Inside a wearable's control box, five air fittings have to share one space without leaking at 30 kPa. From the centre of the box's back (x across, y up, z outward), the pump's nozzle is 3.1 mm wide and 3.2 long, pointing down from (3.4, -8.3); beyond it goes a duckbill valve, 2.7 mm wide with a 0.8 mm flange. The vent's nozzle, 3 x 5.3 mm, points down from (17, -6.8). Both lie at z 10.5. A pressure sensor's 3 mm nozzle, 3.2 long, points inward from (10, -15) at z 15.5. A relief valve's stem, 4.1 x 2.5 mm, enters along x at (21, -15), also at z 10.5. The outlet at (0, -15) is a 5.8 mm bore in the case, open from z 4 to 6.8; a 4.2 mm spigot, which narrows to 3.6 mm over its last 1 mm, comes up it to z 5.2, through an O-ring that must be kept below z 4. Fittings are pushed in by hand, 20,000 sets a year.

Separate tubes and tees would mean a dozen joints in a space this small. One silicone moulding makes every joint a push fit and seals by its own stretch, so each bore is 0.5 mm smaller than the nozzle or stem that it grips. Short lead-ins let the nozzles start by hand.

The body is a bar 24.6 mm long and 7 mm square, along x at y -15. Its gallery is about 3.5 mm wide, open at the relief valve's end and closed at the other, which leaves some 1.7 mm of wall. Two round branches reach up to pump and vent, and a third rises to the sensor.

In the pump's branch the bore steps down to 2 mm. The duckbill's flange rests on that shoulder, and the pump's nozzle holds it there.

The foot grows to 6.3 mm in the case's 5.8 mm bore, so it seals. Its end at z 4 keeps the O-ring down, and a recess clears the spigot's tip. It is pressed in a mould with two slides.

The part in build123d (millimetres):

```python
"""Manifold. One gallery joins pump, vent, sensor, relief valve and outlet; its foot keeps the O-ring in the gland."""

from build123d import *

BOARD_Z = 18.5
AIR_Y, AIR_Z = -15, 10.5  # the manifold's gallery
SPIGOT_D = 4.2
SPIGOT_H = 5.2
GLAND_D = 5.8
GLAND_Z = (2.7, 4)
GLAND_TOP = 6.8
GALLERY_D, GALLERY_X, MANIFOLD_W = 3, (-3.6, 21), 7
MANIFOLD_GRIP, RELIEF_STEM = 0.5, 4.1  # the silicone is this much tight on each nozzle and in the gland
SOCKET_LEAD = 0.6
DUCKBILL_FLANGE = 0.8
DUCKBILL_SEAT = 2
PUMP_X = 3.4
PUMP_Y = -8.3
PUMP_NOZZLE = (3.1, 3.2)
VALVE_X = 17
VALVE_Y = -6.8
VALVE_NOZZLE = (3, 5.3)
SENSOR_X = 10
SENSOR_H = 3
SENSOR_NOZZLE = (3, 3.2)
ON_FLOOR = (Align.CENTER, Align.CENTER, Align.MIN)


def across(y, x=0, z=0):
    """A plane square to y, whose z points down, toward -y."""
    return Plane((x, y, z), (1, 0, 0), (0, -1, 0))


def socket_bore(mouth, d, deep, rest=None):
    """A bore that grips a nozzle of diameter d, along z of the plane mouth, with its lead-in; rest is (diameter, depth) behind a shoulder."""
    r = (d - MANIFOLD_GRIP) / 2
    end = [(rest[0] / 2, deep), (rest[0] / 2, rest[1]), (0, rest[1])] if rest else [(0, deep)]
    with BuildPart() as bore:
        with BuildSketch(Plane(mouth.origin, mouth.x_dir, -mouth.y_dir)):
            Polygon((0, 0), (r + SOCKET_LEAD, 0), (r, 1.5 * SOCKET_LEAD), (r, deep), *end, align=None)
        revolve(axis=Axis(mouth.origin, mouth.z_dir))
    return bore.part


def manifold_sockets():
    """The bores for the pump's nozzle, with the duckbill's seat, and for the valve's."""
    return [socket_bore(across(PUMP_Y, PUMP_X, AIR_Z), PUMP_NOZZLE[0], PUMP_NOZZLE[1] + DUCKBILL_FLANGE, (DUCKBILL_SEAT, PUMP_Y - AIR_Y)),
            socket_bore(across(VALVE_Y, VALVE_X, AIR_Z), VALVE_NOZZLE[0], VALVE_Y - AIR_Y)]


def manifold_gallery():
    end, r = Plane((GALLERY_X[1], AIR_Y, AIR_Z), (0, 1, 0), (-1, 0, 0)), (RELIEF_STEM - MANIFOLD_GRIP) / 2
    return Solid.make_cone(r, GALLERY_D / 2 + 0.1, GALLERY_X[1] + 1.8, end) + Solid.make_cone(r + SOCKET_LEAD, r - SOCKET_LEAD, 2 * SOCKET_LEAD, end)


sockets, gallery, tower = manifold_sockets(), manifold_gallery(), BOARD_Z - SENSOR_H - AIR_Z
sensor = socket_bore(Plane((SENSOR_X, AIR_Y, AIR_Z + tower), (1, 0, 0), (0, 0, -1)), SENSOR_NOZZLE[0], tower)
with BuildPart() as manifold:
    with Locations((sum(GALLERY_X) / 2, AIR_Y, AIR_Z)):
        Box(GALLERY_X[1] - GALLERY_X[0], MANIFOLD_W, MANIFOLD_W)
    fillet(manifold.edges().filter_by(Axis.X), 2)
    for x, y in ((PUMP_X, PUMP_Y), (VALVE_X, VALVE_Y)):
        with Locations(across(y, x, AIR_Z)):
            Cylinder(3, y - AIR_Y, align=ON_FLOOR)
    with Locations((SENSOR_X, AIR_Y, AIR_Z)):
        Cone(3.2, 3, tower, align=ON_FLOOR)
    with BuildSketch(Plane.XZ.offset(-AIR_Y)):
        tip, foot = GLAND_D / 2, (GLAND_D + MANIFOLD_GRIP) / 2
        Polygon((0, GLAND_Z[1]), (tip, GLAND_Z[1]), (foot, SPIGOT_H), (foot + 0.05, GLAND_TOP), (foot + 0.25, GLAND_TOP), (foot + 0.25, AIR_Z), (0, AIR_Z), align=None)
    revolve(axis=Axis((0, AIR_Y, 0), (0, 0, 1)))
    with Locations((0, AIR_Y, GLAND_Z[1])):
        Cylinder(SPIGOT_D / 2 + 0.15, SPIGOT_H - GLAND_Z[1] + 0.3, align=ON_FLOOR, mode=Mode.SUBTRACT)
        Cone(GALLERY_D / 2, GALLERY_D / 2 - 0.1, AIR_Z - GLAND_Z[1], align=ON_FLOOR, mode=Mode.SUBTRACT)
    add([*sockets, sensor, gallery], mode=Mode.SUBTRACT)

result = manifold.part
```
